This is the body of a single-use 10 mL screw-cap laboratory tube. Heights run down from the rim.

- The cap's plug seals at 14.8 mm diameter, 2.35 mm down, 0.2 mm oversize.
- The cap stops on the rim, at 15.8 mm diameter.
- Thread: right-hand, 17.5 mm outside, two starts, 1.5 mm pitch, from 1.5 to 5.25 mm down.
- The cap's lower edge hangs 10.3 mm down and must touch nothing.
- Rack holes are 16.3 to 17.5 mm, some open below; it must not fall through.
- It stands unaided; a matching rack holds its foot against 0.4 N·m.
- The last drops must gather for a pipette.
- Levels show from outside at each millilitre, within 0.2 mL.
- It spins at 3,500 g standing on its foot (620 N), and at 20,000 g in a fitted adapter.
- It withstands radiation sterilising, −86 °C, and 121 °C when open.
- 5 million a year.

Clear, radiation-stable medical polypropylene meets the temperatures and shows the level. At this volume it is injection moulded, gated at the floor's tip.

The barrel, 16.0 mm at its widest, enters the smallest hole. An 18.2 mm flange catches the edge of the largest, and its top lies 0.9 mm below the cap's edge.

A 70° cone gathers the last drops. Around it, an open skirt with a 1.1 mm wall makes the tube stand. The 620 N on its 46 mm² ring gives 13 MPa. Thirty-two ribs take the rack's torque. The 20,000 g spin needs the adapter's support and a test.

The bore has 0.5° of draft to leave its core, so the wall thins from 1.2 mm at the floor, where liquid presses hardest, to 0.85 mm under the flange. Tick heights follow that taper.

The mouth narrows from 15.1 to 14.5 mm over 3 mm. It measures 14.6 mm where the 14.8 mm plug seals.

CAD program (CadQuery, mm):

```python
"""Tube. Here heights run up from the foot of the skirt, at 0, to the rim, at 103.6."""

from math import cos, pi, radians, sin, tan
import cadquery as cq

draft_angle = 0.5
edge = 0.2
gate_d, pip_h = 0.8, 0.15  # the pip that a gate leaves
barrel_d, foot_d = 16, 15.2  # as 16x100 tubes, for rack holes of 16.3 to 17.5
wall = 1.2  # at the floor, where spinning loads it most; the bore's draft thins it to 0.85 at the flange
flange_d, flange_z, flange_h = 18.2, 90.8, 1.6
skirt_h = 9
skirt_wall = 1.1
skirt_ribs, skirt_rib_r = 32, 0.4
floor_z = 10
floor_angle, tip_r = 35, 2  # half angle of the cone floor and radius of its tip
valley_w = 0.5  # between skirt and cone
neck_d, rim_z = 16.5, 103.6
seat_h, seat_w = 3, 0.3  # the mouth flares into a cone seat, which also leads the plug in
nominal_ml = 10
tick_w, tick_h, tick_arc = 0.3, 0.05, 28
dash_arc, dash_gap = 14, 54  # the top line is two dashes
thread_d, pitch, starts = 17.5, 1.5, 2
turns = 1.25
pilot_h = 1.5  # plain neck above the thread
lean = tan(radians(draft_angle))
taper = (barrel_d - foot_d) / 2 / flange_z
floor_r = foot_d / 2 + taper * floor_z - wall
floor_slope, floor_sine = tan(radians(floor_angle)), sin(radians(floor_angle))
apex_z = floor_z - floor_r / floor_slope
ball_z = apex_z + tip_r / floor_sine
tip_z = ball_z - tip_r - wall
bore_r = floor_r + lean * (rim_z - seat_h - floor_z)
mouth_r = bore_r + seat_w
lead = pitch * starts
thread_top = rim_z - pilot_h
thread_bottom = thread_top - turns * lead


def barrel_r(z):
    return foot_d / 2 + taper * z


def level(ml):
    """Height at which the round-tipped cone and the drafted bore hold so many millilitres."""
    cone = pi / 3 * (floor_r**2 * (floor_z - apex_z) - tip_r**3 * (1 - floor_sine) ** 2 / floor_sine)
    return floor_z + ((floor_r**3 + 3 * lean * (1000 * ml - cone) / pi) ** (1 / 3) - floor_r) / lean


def on_tip(r, angle):
    """Point on the round tip, at an angle from straight down."""
    return r * sin(radians(angle)), ball_z - r * cos(radians(angle))


def circles_at(*heights):
    return lambda e: any(abs(e.Center().z - z) < 1e-3 for z in heights)


neck_r, thread_r, flange_top = neck_d / 2, thread_d / 2, flange_z + flange_h
flank = thread_r - neck_r
skirt_r = foot_d / 2 - skirt_rib_r
hollow_r = skirt_r - skirt_wall
valley_z = apex_z - wall / floor_sine + (hollow_r - valley_w) / floor_slope
valley = (hollow_r - valley_w, valley_z), (hollow_r - valley_z * lean, valley_z)
flange = (barrel_d / 2, flange_z), (flange_d / 2, flange_z), (flange_d / 2, flange_top), (neck_r, flange_top)
ticks = [(ml, 0, tick_arc) for ml in range(1, nominal_ml)]
ticks += [(nominal_ml, side * (dash_gap + dash_arc) / 2, dash_arc) for side in (-1, 1)]

tip_arc = 90 - floor_angle
outline = [
    # Skirt
    *valley, (hollow_r, 0), (skirt_r, 0), (skirt_r + skirt_h * lean, skirt_h),
    # Barrel and flange
    (barrel_r(skirt_h), skirt_h), *flange,
    # Neck with its thread
    (neck_r, thread_bottom - flank), (thread_r, thread_bottom),
    (thread_r, thread_top), (neck_r, thread_top + flank), (neck_r, rim_z),
    # Rim, seal seat, bore and cone floor
    (mouth_r, rim_z), (bore_r, rim_z - seat_h), (floor_r, floor_z), on_tip(tip_r, tip_arc),
]
tube = (
    cq.Workplane("XZ")
    # Round tip of the floor
    .moveTo(0, tip_z)
    .threePointArc(on_tip(tip_r + wall, tip_arc / 2), on_tip(tip_r + wall, tip_arc))
    .polyline(outline, includeCurrent=True)
    .threePointArc(on_tip(tip_r, tip_arc / 2), (0, ball_z - tip_r))
    .close()
    .revolve(360, (0, 0, 0), (0, 1, 0))
    .edges("%CIRCLE").filter(circles_at(valley_z, flange_z, flange_top)).fillet(edge)
    .edges("%CIRCLE").filter(circles_at(floor_z)).fillet(tip_r)
)

# Ribs that lock the skirt in a toothed rack
rib = cq.Solid.makeCone(skirt_rib_r - skirt_h * lean, skirt_rib_r, skirt_h)
ribs = cq.Workplane("XY").polarArray(skirt_r, 0, 360, skirt_ribs).eachpoint(lambda loc: rib.moved(loc))
tube = tube.union(ribs)

# Gate pip, clear of the bench
pip = cq.Workplane("XY", origin=(0, 0, tip_z - pip_h)).circle(gate_d / 2).extrude(2 * pip_h)
tube = tube.union(pip)

# A tick for each millilitre, engraved in the mould: it stands proud, with a ramp above it that lets it strip
for ml, angle, arc in ticks:
    z = level(ml)
    r = barrel_r(z)
    tick = (
        cq.Workplane("XZ")
        .polyline([(r - tick_h, z - 2 * tick_h), (r + tick_h, z), (r - tick_h, z + 2 * tick_w)])
        .close()
        .revolve(arc, (0, 0, 0), (0, 1, 0))
        .rotate((0, 0, 0), (0, 0, 1), angle - arc / 2 - 90)
    )
    tube = tube.union(tick)

result = tube
```
